Please design the long edge member of a platform trolley's chassis; there is one on each side. Measure from the middle of its outer top edge: x along, y inward, z down.

- The deck lies on top. Its M5 screws come down at x = 0, ±375 and ±718, y = 20.
- The end rails are L-sections, 40 deep with a 30 wide top flange, cut at 45° at the corners. Their outer faces are at x = ±750.
- A cross-member carries the rail from below at z = 40, out to x = ±23.
- Castor seats join it from below, between 605 and 750 mm from the middle.
- A 600 x 20 x 5 steel bar will be added inside, centred on x = 0, along the lower edge.

The deck brings 1,715 N, spread over 1,485 mm. Pulling the trolley adds a steady 88 N m along the rail. It works indoors over mopped floors. We need 4,000 a year.

The rail overhangs its support by about 720 mm each way, so the payload bends it by 1.155 N/mm x 720²/2 = 299 N m beside the cross-member.

I use stock 40 x 30 x 3 angle in S355, which matches the end rails' outline. With the added bar, the middle stands at 155 MPa under load and pull together. The worst section is where the bar ends: 113 + 88 = 201 N m on 1,188 mm³, or 169 MPa.

The angle is sawn to 1,500 mm with 45° mitres. The five holes are drilled and tapped M5 after the chassis is welded, so weld shrinkage cannot shift them. The end holes lie 12 mm along the rail from the mitre, and every hole keeps 7.5 mm to the flange's free edge.

CAD program (FreeCAD, mm):

```python
"""Side rail."""

import FreeCAD as App
import Part
from FreeCAD import Vector

CHASSIS_L = 1500
END_SCREW_X, SCREW_INSET = 718, 20
SCREW_XS = (-END_SCREW_X, -CHASSIS_L / 4, 0, CHASSIS_L / 4, END_SCREW_X)
SCREW_D = 5
RAIL_H = 40
RAIL_W = 30
RAIL_T = 3


def rail(length, wall):
    """Angle with its heel on the x axis, mitred at both ends."""
    inside = Part.makeBox(length, RAIL_W, RAIL_H, Vector(-length / 2, wall, wall))
    outline = Part.makePolygon([
        Vector(-length / 2, 0, 0),
        Vector(length / 2, 0, 0),
        Vector(length / 2 - RAIL_W, RAIL_W, 0),
        Vector(-length / 2 + RAIL_W, RAIL_W, 0),
        Vector(-length / 2, 0, 0),
    ])
    return Part.Face(outline).extrude(Vector(0, 0, RAIL_H)).cut(inside)


holes = [
    Part.makeCylinder(SCREW_D / 2, RAIL_T, Vector(x, SCREW_INSET, 0))  # tapped
    for x in SCREW_XS
]
side = rail(CHASSIS_L, RAIL_T).cut(holes)

result = side
Part.show(result)
```
